- One of two equal bags that filter a pool cleaner's water. Together they pass 4.5 l/s, upward, and must hold back silt of 60 micron.
- Datum: the robot's centre, z = 0 at the underside of a flat PP lid. The bag is welded under the lid, which will have openings to suit it.
- Land for welding: x from 5 to 152, y from -167 to 167.
- Room above: z up to 32 for x below 40, and up to 46 beyond x = 48. Two screw heads, 8 mm wide, hang down to z = 42.5 at x = 95, y = ±141. From z = 27 up, the shell's wall leans in from x = 125 to x = 115 at z = 41.5.
- An inlet flap centred at x = 90, 64 mm wide and round, swings up into the bag. It passes z = 0 at y = -86 and ends near y = -124, 38.5 mm high.
- Aim for a face speed of about 0.02 m/s, so that silt doesn't pack in fast.
- Rinsed with a garden hose; 40,000 a year.

Half the flow, 2.25 l/s, at 0.02 m/s asks for about 0.11 m². A flat sheet on this land gives less than half of that, so the felt has to stand up in pockets.

I use 1 mm polypropylene needle felt of 50 micron. It doesn't rot, and welds to itself and to a PP lid. Ten narrow pockets stand at 24 mm pitch, each 18 mm wide at the foot and 41.5 mm high. They narrow to 7 mm at the top, so a hose can reach in from below. The eleventh is 80 mm wide, from y = -160 to -80, and gives the flap its room. Together they have about 0.115 m².

In side view the pockets run from x = 16 to 146 at the foot and from 52 to 106 at the top, which keeps them under the shell's leaning wall. Flat strips of 6 mm remain between them for the welds, inside an outline of 143 × 330 mm.

The bag is welded up from eleven pockets, each cut flat from the 1 mm felt, folded up and welded along its four rising edges. In one piece it can't be formed from a flat sheet. A narrow pocket has about 9,500 mm² of felt over a foot of 130 × 18 mm, or 2,340 mm². That is a stretch of four times, and needle felt tears or opens its pores well before.

A pocket has 226 mm of seam. If the weld closes 1 mm of felt on either side, the eleven lose 11 × 226 × 2, or about 5,000 mm². That leaves 0.11 m², and the face speed stays at about 0.02 m/s.

Each pocket has lips at the foot, 5 mm wide along its long sides and out to the outline at its ends. In the 6 mm strips the lips of neighbours overlap by 4 mm, and at the corners a pocket's own lips overlap too. A nest holds all eleven pockets while the lips are welded together and pressed into one flange, 1 mm thick. The bag then goes under the lid in one piece, and is welded to it round every pocket, so that no silt slips by.

The part in CadQuery (millimetres):

```python
"""Filter bag, welded up from eleven pockets, each cut flat and folded. Their lips overlap and are pressed into one flange,
which is welded under the lid, round every pocket. z = 0 is the lid's underside."""

from math import hypot
import cadquery as cq

LAP_Z = 90
FELT_T, FELT_FLANGE = 1, (8, 151, 165)  # x from, x to, half length
POCKET_FOOT, POCKET_TOP, POCKET_Z = (16, 146), (52, 106), 131.5  # x from, x to
POCKETS, POCKET_PITCH, POCKET_GAP, POCKET_TAPER, POCKET_END = 10, 24, 6, 5.5, 160


def oblong(x0, x1, y0, y1, z, corner):
    sketch = cq.Sketch().rect(x1 - x0, y1 - y0).vertices().fillet(corner).reset()
    return sketch.moved(cq.Location(cq.Vector((x0 + x1) / 2, (y0 + y1) / 2, z)))


def pocket_spans():
    """y from, to of the pockets of one bag. The wide one gives the inlet's flap room to open."""
    small = [(POCKET_END - POCKET_PITCH * (k + 1) + POCKET_GAP, POCKET_END - POCKET_PITCH * k) for k in range(POCKETS)]
    return [*small, (-POCKET_END, POCKET_END - POCKET_PITCH * POCKETS)]


def pocket(y0, y1, w):
    """One pocket of the bag as a solid, w inside its skin. z = 0 is the lid's underside."""
    height, slope = POCKET_Z - LAP_Z, (POCKET_FOOT[1] - POCKET_TOP[1]) / (POCKET_Z - LAP_Z)

    def level(z):
        x0, x1 = [foot + (top - foot) * z / height for foot, top in zip(POCKET_FOOT, POCKET_TOP)]
        across, along = w * hypot(1, slope), w + POCKET_TAPER * z / height
        return oblong(x0 + across, x1 - across, y0 + along, y1 - along, z, 3 - w)
    return cq.Workplane("XY").placeSketch(level(-FELT_T / 2 - w), level(height - w)).loft(ruled=True)


x0, x1, half = FELT_FLANGE
# the pockets' lips, welded into one flange
bag = cq.Workplane("XY", origin=(x0, -half, -FELT_T)).box(x1 - x0, 2 * half, FELT_T, centered=False)
for span in pocket_spans():
    bag = bag.union(pocket(*span, 0)).cut(pocket(*span, FELT_T))

result = bag
```
